- Lower half of a robotic mower's watertight box; it carries wheels, cutter and battery.
- Datum: ground under the middle of the drive axle; x sideways, y rearward, z up, in mm.
- Roof half: joint at z 150, sealed by a 3.5 cord.
- Two wheel drives: axis y 0, z 105; flanges seat at x ±135, three screws on radius 31, 48 wide plate passes through.
- Two caster stems at (±100, -305): 10 mm bushes, flanges at z 102 and 138.
- Cutter axis (0, -150): a 70 mm motor cup passes through and moves ±20; two 8 mm guide rods at (±36, -116).
- Battery 141 x 42 x 82, centred on y 52, bottom at z 61, fitted from below.
- Two charging screws at x ±10, z 140, front wall y -351.
- A dock's arm, 35 wide and 13 high, comes in from the front at z 112 and lifts the two charging plates that these screws hold.
- Closed by other pieces: the cutter opening by a bellows, six screws on radius 55 from below; the battery pocket by a cover on a foam gasket, eight screws; each caster tower by a soft 16 mm cap.
- Cutter's lift: its screw stands at (0, -103), z 120; its bridge is screwed down at (±27, -76), z 124.
- Two circuit boards at z 158, on seven screws.
- Load: 300 N upward at a tyre (x 173) or caster wheel (25 behind its stem).
- Hosed down; 15,000 a year.

So many seats in one watertight piece call for a moulding, and 15,000 a year pays for its slides. PP-GF30 is stiff and takes up hardly any water.

Walls are 3 mm. The floor's underside lies at z 112 and drops to 62 at the rear, where a pocket open from below takes the battery. Ribs 10 mm high stiffen the floor between the casters and the cutter.

The kerb load acts 38 mm outside each drive's flange: 11.4 N·m, or about 245 N in the worst of three screws. They get bosses with pilot holes 13 mm deep. At a caster, 300 N x 25 mm is taken by two bush seats about 30 mm apart, 250 N each, in a 17 mm tower.

The rim has a groove 2.6 mm deep, which squeezes the cord by 0.9 mm, and twelve screw lugs outside it. Slides form the motor pads and the front seats; everything else draws vertically.

CAD program (build123d, mm):

```python
"""Lower chassis."""

from functools import cache
from math import atan2, cos, degrees, hypot, radians, sin, sqrt, tan
from build123d import *

DRAFT = 1.0
WALL = 3.0
THIN = 2.4  # lead forks
RIB = 1.8
GASKET_GAP = 1.3
SMALL, MEDIUM, LARGE = (2.3, 3.2, 6.2), (2.8, 4.0, 7.4), (3.4, 4.6, 8.6)
STUD = (7, 3, 4, 4, 7)
STUD_RECESS = (6.4, 2.2)
STUD_GRIP = 4.7
RIM_Z, FLOOR_Z, WELL_Z, WELL_FRONT = 150, 112, 62, -38
CHASSIS_HALF, CHASSIS_FRONT, CHASSIS_REAR, CHASSIS_R = 123, -350, 98, 35
FLANGE_OUT, FLANGE_T = 5.7, 4.6
CORD_OUT = 1.5
GROOVE_W = 4.4
GROOVE_DEPTH = 2.6
LUG_OUT = 11.5
LUG_YS = (-245, -145, -50)
LUG_FRONT_X = 50
LUG_H = 16
FLOOR_RIB_X, FLOOR_RIB_YS, FLOOR_RIB_H = 68, (-215, -270), 10
CHARGE_STUDS, CHARGE_Z, CHARGE_SEAT_Y, CHARGE_SHELF, CHARGE_FENCE_Z = (10, -10), 140, CHASSIS_FRONT - 1, (38.5, -399), 127
FUNNEL, FUNNEL_T, FUNNEL_FOOT = [(35, -397), (20, -378), (20, CHASSIS_FRONT + 2)], 2.8, 106  # inner face of the wall that steers the dock's arm
CHARGE_LEAD_D, FRONT_LEAD_D, LEAD_FORK_X, LEAD_FORK_YS, LEAD_FORK_ZS = 3, 4, 104, (-215, -100), (126, 138)
CHARGE_STRIP = (14, 0.38, 2, (9.2, 33.5, 27, 6), (90, -150, -60), [(4.5, 0, 4.2)])
MAIN_BOARD, MAIN_AT, MAIN_Z = (190, 104, [(-85, -44), (0, -44), (85, -44), (-60, 45), (60, 45)]), (0, -8), 158
FRONT_BOARD = (216, 28, [(-68, 7), (68, 7)])
FRONT_AT = (0, -312)
AXLE_Z, DRIVE_X = 105, 126
PAD_BORE, PAD_D, PAD_LAND, FLANGE_SCREW_R = 49, 55, 7.4, 31
HOUSING_FLANGE = 9
CASTERS = [(100, -305), (-100, -305)]
CASTER_BUSH, CASTER_BUSH_ZS = (8, 10, 6.5, 15, 1), (102, 138)  # bore, outside, length in the seat, flange, its thickness; the tower's two ends
CASTER_SEAT, CRUSH_RIBS, CASTER_TOWER = 10.25, (6, 1, 9.85), 17  # ribs: count, thickness, diameter over their crests
CUTTER_Y = -150
CUT_TRAVEL = 20
CUP_D = 70
CUP_TOP = 160
CLAMP_SCREW_R = 55
RODS = [(36, 34), (-36, 34)]
ROD_D = 8
SLEEVE_L = 18
LEAD_SCREW = (0, 47)
LEAD_SEAT_Z = 120
LEAD_FOOT_D = 5
BRIDGE_LEGS = [(27, 74), (-27, 74)]
BRIDGE_FOOT_Z = 124
BATTERY_Y = 52
CELL_L = 65
CELL_PITCH = 19.8
HOLDER_LIP = 1.2
HOLDER_FOOT = 6.4
BATTERY_COVER_Z = WELL_Z - GASKET_GAP
CELL_Z = BATTERY_COVER_Z + HOLDER_FOOT + 0.6
POCKET_HALF, POCKET_TOP = (70.7, 21.2), 147
BATTERY_SCREWS = [(i * x, j * y) for x, y in ((80, 16), (27, 30.5)) for i in (1, -1) for j in (1, -1)]
PACK_PLUG, PACK_PLUG_HOLE = (58, 8.2), 19


def paired(spots):
    """Each spot on the left, and its twin on the right."""
    return [(side * x, *rest) for x, *rest in spots for side in (1, -1)]


def polar(radius, count, start=0, about=(0, 0)):
    return [(about[0] + radius * cos(radians(start + 360 * k / count)), about[1] + radius * sin(radians(start + 360 * k / count))) for k in range(count)]


def post(d, root, tip, at=(0, 0), draft=DRAFT):
    """A round boss or cored hole along z, d across at its root and drafted toward its tip."""
    height = abs(tip - root)
    plane = Plane((*at[:2], root), x_dir=(1, 0, 0), z_dir=(0, 0, tip - root))
    return Solid.make_cone(d / 2, d / 2 - height * tan(radians(draft)), height, plane) if draft else Solid.make_cylinder(d / 2, height, plane)


def pin(d, root, tip, at=(0, 0)):
    return post(d, root, tip, at, 0)


def pilot(size, mouth, floor, at=(0, 0)):
    """The cored hole that a thread-forming screw cuts into."""
    return post(size[0], mouth, floor, at, 0.55)


def outline(corners, radius=0):
    """A flat face through corners, each rounded to radius or to its own third number."""
    with BuildSketch() as sketch:
        with BuildLine():
            Polyline(*[corner[:2] for corner in corners], close=True)
        make_face()
        for x, y, r in [(*corner, radius)[:3] for corner in corners]:
            if r:
                fillet(sketch.vertices().sort_by_distance((x, y, 0))[0], r)
    return sketch.face()


def oblong(x0, x1, y0, y1, radius=0):
    return outline([(x0, y0), (x1, y0), (x1, y1), (x0, y1)], radius)


def drafted(face, root, tip, draft=DRAFT):
    """A flat face at height root, drawn toward tip with draft; a negative draft widens it."""
    height = abs(tip - root)
    if draft < 0:
        face, root, tip = Face(face.outer_wire().offset_2d(-height * tan(radians(draft)), Kind.INTERSECTION)), tip, root
    face = face if face.normal_at().Z > 0 else -face
    solid = Solid.extrude_taper(face, (0, 0, height), abs(draft)) if draft else Solid.extrude(face, (0, 0, height))
    return (solid if tip > root else solid.mirror(Plane.XY)).moved(Pos(0, 0, root))


def rib(start, end, thick, root, tip):
    """A straight rib from start to end, thick at its root."""
    length, angle = hypot(end[0] - start[0], end[1] - start[1]), degrees(atan2(end[1] - start[1], end[0] - start[0]))
    return drafted(oblong(0, length, -thick / 2, thick / 2), root, tip, 0.6).moved(Location((*start[:2], 0), (0, 0, angle)))


def turned(profile):
    """A solid of revolution about z from (radius, z) corners."""
    return Solid.revolve(Plane.XZ * outline(profile), 360, Axis.Z)


def across(face, x0, x1):
    """A face drawn in (y, z), extruded along x."""
    return Solid.extrude(Plane.YZ.offset(x0) * face, (x1 - x0, 0, 0))


def lengthwise(face, y0, y1, draft=0):
    """A face drawn in (x, z), drawn from y0 toward y1."""
    return drafted(face, -y0, -y1, draft).moved(Plane.XZ.location)


def shifted(spots, by):
    return [(x + by[0], y + by[1]) for x, y in spots]


DRIVES = [Rot(0, 0, turn) * Plane((DRIVE_X, 0, AXLE_Z), x_dir=(0, 1, 0), z_dir=(1, 0, 0)).location for turn in (0, 180)]
FLANGE_SCREWS = polar(FLANGE_SCREW_R, 3, 30)
CLAMP_SCREWS = polar(CLAMP_SCREW_R, 6)
MAIN_SCREWS = shifted(MAIN_BOARD[2], MAIN_AT)
FRONT_SCREWS = shifted(FRONT_BOARD[2], FRONT_AT)


def chassis_plan(out=0.0):
    return oblong(-CHASSIS_HALF - out, CHASSIS_HALF + out, CHASSIS_FRONT - out, CHASSIS_REAR + out, CHASSIS_R + out)


def lugs(out=LUG_OUT):
    """The twelve screw places round the rim, out from the wall."""
    slant = (CHASSIS_R + out) / sqrt(2) - CHASSIS_R
    return paired([*[(CHASSIS_HALF + out, y) for y in LUG_YS], (LUG_FRONT_X, CHASSIS_FRONT - out), (CHASSIS_HALF + slant, CHASSIS_FRONT - slant), (CHASSIS_HALF + slant, CHASSIS_REAR + slant)])


def tub(depth=0.0):
    """The lower chassis as a block, depth under its outer surface."""
    floor, well, step = FLOOR_Z + depth, WELL_Z + depth, WELL_FRONT + depth
    side = [(CHASSIS_FRONT - 9, RIM_Z), (CHASSIS_FRONT - 9, floor), (step - 3, floor, 3 + depth), (step, well, 9 - depth), (CHASSIS_REAR + 9, well), (CHASSIS_REAR + 9, RIM_Z)]
    with BuildPart() as block:
        add(drafted(chassis_plan(-depth), RIM_Z, WELL_Z - 1))
        add(across(outline(side), -200, 200), mode=Mode.INTERSECT)
        fillet(block.edges().group_by(Axis.Z)[0].sort_by(Axis.Y)[-1], 5 - depth)
    return block.part


def battery_pocket(out=0.0):
    x, y = POCKET_HALF[0] + out, POCKET_HALF[1] + out
    return drafted(oblong(-x, x, BATTERY_Y - y, BATTERY_Y + y, 6 + out), POCKET_TOP + out, WELL_Z - 1 + out, -0.6)


def motor_pad():
    """Ring and screw bosses for a drive's flange, and the holes in them."""
    face, root = HOUSING_FLANGE - GASKET_GAP, CHASSIS_HALF - DRIVE_X - 2.4
    return ([post(PAD_D + 0.4, root, face), *[boss for at in FLANGE_SCREWS for boss in (post(LARGE[2], root, face, at), post(PAD_LAND, face, HOUSING_FLANGE, at))]],
            [post(PAD_BORE + 0.4, face, root - 4, draft=0.6), *[pilot(LARGE, HOUSING_FLANGE, face - 11.8, at) for at in FLANGE_SCREWS]])


def caster_bore():
    """Seats for two flanged bushes, with ribs that the bushes crush."""
    (low, high), length, seat, (count, thick, crest) = CASTER_BUSH_ZS, CASTER_BUSH[2] + 0.5, CASTER_SEAT / 2, CRUSH_RIBS
    with BuildPart() as bore:
        add(turned([(0, low), (seat, low), (seat, low + length), (4.3, low + length), (4.6, high - length), (seat, high - length), (seat, high), (0, high)]))
        add([pin(thick, z0, z1, at) for z0, z1 in ((low + 0.8, low + length), (high - length, high - 0.8)) for at in polar((crest + thick) / 2, count)], mode=Mode.SUBTRACT)
    return bore.part


def funnel_wall():
    """Hangs under the charging shelf on the left, and steers the dock's arm under the charging plates."""
    return drafted(outline([*[(x + FUNNEL_T, y) for x, y in FUNNEL], *reversed(FUNNEL)]), RIM_Z - 1, FUNNEL_FOOT, 0.6)


CHARGE_NUT_Y = CHARGE_SEAT_Y + STUD_GRIP - CHARGE_STRIP[1]
CHARGE_TAB_ZS = (CHARGE_Z - CHARGE_STRIP[5][0][0], CHARGE_Z + CHARGE_STRIP[5][0][0])


def stud_hole():
    """Down from its seat at z = 0: the O-ring's recess and the hole for the shoulder."""
    (recess, deep), r = STUD_RECESS, STUD[2] / 2 + 0.05
    return turned([(0, 0), (recess / 2, 0), (recess / 2, -deep), (r, -deep), (r, -STUD_GRIP - 0.5), (0, -STUD_GRIP - 0.5)])


def charge_seat(x, front):
    """The pocket that clocks a charging plate's tab, open forward to front, and its stud's hole."""
    half, (low, high) = CHARGE_STRIP[0] / 2 + 0.2, CHARGE_TAB_ZS
    return lengthwise(oblong(x - half, x + half, low - 1, high + 0.5), front, CHARGE_SEAT_Y) + stud_hole().moved(Location((x, CHARGE_SEAT_Y, CHARGE_Z), (90, 0, 0)))


def lead_fork(x, y, d):
    """Stands on the floor; leads are pressed into its slot."""
    low, top = LEAD_FORK_ZS
    return rib((x - 6, y), (x + 6, y), THIN, FLOOR_Z + WALL, top) - drafted(oblong(x - d / 2 + 0.1, x + d / 2 - 0.1, y - 3, y + 3), low, top + 1, -0.55)


@cache
def make_lower_chassis():
    """Sealed tub: motor pads, caster towers, seats of the cutting unit, battery pocket and charging shelf."""
    floor, cutter = FLOOR_Z + WALL, (0, CUTTER_Y)
    pads, pad_holes = ([frame * solid for frame in DRIVES for solid in group] for group in motor_pad())
    (low, high), (tab_low, tab_high) = CASTER_BUSH_ZS, CHARGE_TAB_ZS
    towers, board_screws = MAIN_SCREWS[:3] + FRONT_SCREWS, MAIN_SCREWS + FRONT_SCREWS
    battery_screws, clamp_screws = shifted(BATTERY_SCREWS, (0, BATTERY_Y)), shifted(CLAMP_SCREWS, cutter)
    rods, legs, (lead,) = (shifted(spots, cutter) for spots in (RODS, BRIDGE_LEGS, [LEAD_SCREW]))
    shelf_half, shelf_front = CHARGE_SHELF
    with BuildPart() as room:
        add(tub(WALL))
        add([battery_pocket(WALL), post(CUP_D + 9, floor, floor + 4, cutter),
             *[post(CASTER_TOWER, floor, high, at) for at in CASTERS], *[rib((x, CHASSIS_FRONT), (x, FLOOR_RIB_YS[1]), RIB, floor, floor + FLOOR_RIB_H) for x, _ in CASTERS],
             *[lead_fork(side * LEAD_FORK_X, y, d) for side, d in ((1, FRONT_LEAD_D), (-1, CHARGE_LEAD_D)) for y in LEAD_FORK_YS],
             *[lengthwise(oblong(x - 4, x + 4, tab_low - 4, tab_high), CHASSIS_FRONT + 1, CHARGE_NUT_Y) for x in CHARGE_STUDS],
             *[post(13, floor, MAIN_Z - 8, at, 2) for at in towers],
             *[post(MEDIUM[2], WELL_Z, WELL_Z + 12, at) for at in battery_screws],
             *[post(SMALL[2], floor, floor + 8, at) for at in clamp_screws],
             *[post(ROD_D + 5.5, floor, CUP_TOP - SLEEVE_L - CUT_TRAVEL, at) for at in rods],
             *[post(MEDIUM[2] + 1, floor, BRIDGE_FOOT_Z, at) for at in legs], post(10.5, floor, LEAD_SEAT_Z, lead),
             *[rib((x, CHASSIS_FRONT), (x, WELL_FRONT - 4), RIB, floor, floor + FLOOR_RIB_H) for x in (FLOOR_RIB_X, -FLOOR_RIB_X)],
             *[rib((-CHASSIS_HALF, y), (CHASSIS_HALF, y), RIB, floor, floor + FLOOR_RIB_H) for y in (*FLOOR_RIB_YS, CASTERS[0][1])]], mode=Mode.SUBTRACT)
    with BuildPart() as chassis:
        add([tub(), *pads, drafted(oblong(-shelf_half, shelf_half, shelf_front, CHASSIS_FRONT, 3), RIM_Z, RIM_Z - WALL)])
        add(drafted(chassis_plan(FLANGE_OUT), RIM_Z, RIM_Z - FLANGE_T + 0.4))
        add(drafted(chassis_plan(FLANGE_OUT - 0.3), RIM_Z - FLANGE_T + 0.4, RIM_Z - FLANGE_T, 86))
        add([post(LARGE[2], RIM_Z, RIM_Z - LUG_H, at) for at in lugs()])
        add([rib(wall, at, thick, RIM_Z, RIM_Z - deep) for wall, at in zip(lugs(-1.5), lugs()) for thick, deep in ((LARGE[2] - 2, WALL), (RIB, LUG_H - 2))])
        add([post(CASTER_TOWER, FLOOR_Z + 1, low, at) for at in CASTERS])
        add(drafted(oblong(-FUNNEL[-1][0] - 1, FUNNEL[-1][0] + 1, CHARGE_SEAT_Y - 1.5, CHASSIS_FRONT + 1), RIM_Z - 1, tab_low))
        add([rib((0, shelf_front + 6), (0, CHASSIS_FRONT + 1.5), RIB + 0.4, RIM_Z - 1, CHARGE_FENCE_Z), funnel_wall(), funnel_wall().mirror(Plane.YZ)])
        add(room.part, mode=Mode.SUBTRACT)
        add([post(SMALL[2] + 0.4, MAIN_Z - 9, MAIN_Z, at) for at in board_screws])
        groove = drafted(chassis_plan(CORD_OUT + GROOVE_W / 2), RIM_Z, RIM_Z - GROOVE_DEPTH) - drafted(chassis_plan(CORD_OUT - GROOVE_W / 2), RIM_Z, RIM_Z - 4, -DRAFT)
        ledges = [rib((x, BATTERY_Y + side * 18), (x, BATTERY_Y + side * 24), RIB, POCKET_TOP, CELL_Z + CELL_L + HOLDER_LIP)
                  for x in (3 * CELL_PITCH, -3 * CELL_PITCH) for side in (1, -1)]
        add([groove, battery_pocket().cut(*ledges), *pad_holes, post(CUP_D + 3.3, FLOOR_Z, floor + 5, cutter)], mode=Mode.SUBTRACT)
        add([caster_bore().moved(Pos(*at)) for at in CASTERS] + [charge_seat(x, CHARGE_SEAT_Y - 3) for x in CHARGE_STUDS], mode=Mode.SUBTRACT)
        add([*[pilot(LARGE, RIM_Z, RIM_Z - LUG_H + 2, at) for at in lugs()], *[pilot(MEDIUM, WELL_Z, WELL_Z + 10, at) for at in battery_screws],
             *[pilot(SMALL, FLOOR_Z, floor + 6.4, at) for at in clamp_screws], *[pilot(MEDIUM, BRIDGE_FOOT_Z, floor, at) for at in legs],
             *[pilot(SMALL, MAIN_Z, MAIN_Z - 8.6, at) for at in board_screws],
             *[post(8, FLOOR_Z, MAIN_Z - 10.6, at, 2) for at in towers], *[pin(ROD_D + 0.05, floor, RIM_Z, at) for at in rods],
             pin(LEAD_FOOT_D + 0.2, floor - 0.5, RIM_Z, lead), post(PACK_PLUG_HOLE, POCKET_TOP, RIM_Z + 1, (PACK_PLUG[0], BATTERY_Y + PACK_PLUG[1]), -DRAFT)], mode=Mode.SUBTRACT)
    return chassis.part


result = make_lower_chassis()
```
